Gas must not leak along the stem of a small hand valve. Your part seals the stem in its stuffing box, and its friction also keeps the valve where the hand leaves it.

The datum is the box's floor. The box is 11 mm in bore and 9 mm deep. A steel washer fills the bottom 1.5 mm. From above, a steel follower of 10.9 mm, pressed by a nut, must enter the box by at least 2 mm; it can be tightened a further 2 mm as the part wears. The stem is 5.97 mm, turns three times between shut and open, and moves 3 mm along its axis. The gas is dry argon or nitrogen, between vacuum and 1.5 bar, at 0 to 80 °C. No grease is allowed. We build 300 valves a year with one in each.

PTFE suits a dry stem: it slides without grease, and under the follower it flows outward and inward until it fills the space. A rubber ring would seal too, but it could not be tightened when worn.

I turn it from sintered rod, ream it and part it, as one solid sleeve. It has no clearance: 11 mm outside for the box and 5.97 mm inside for the stem. All of the nut's force then goes into sealing pressure and none into closing gaps. The wall is 2.5 mm.

The length is 4.5 mm. With the washer it fills 6 mm of the 9 mm box, so the follower enters by 3 mm and is well guided from the start. The ends are square and have no chamfers, which would only leave room for the PTFE to creep into.

The part in FreeCAD (millimetres):

```python
"""Packing. Z = 0 is its lower end, which rests on the washer, 1.5 mm above the box's floor."""

import FreeCAD as App
import Part
from FreeCAD import Vector

FIT = 0.03  # the stem is this much under STEM_D, and the hole matches it
BOX_D = 11
PACKING_L = 4.5
STEM_D = 6

d = BOX_D
hole = STEM_D - FIT
length = PACKING_L

piece = Part.makeCylinder(d / 2, length).cut(Part.makeCylinder(hole / 2, length))

result = piece.Solids[0]
Part.show(result)
```
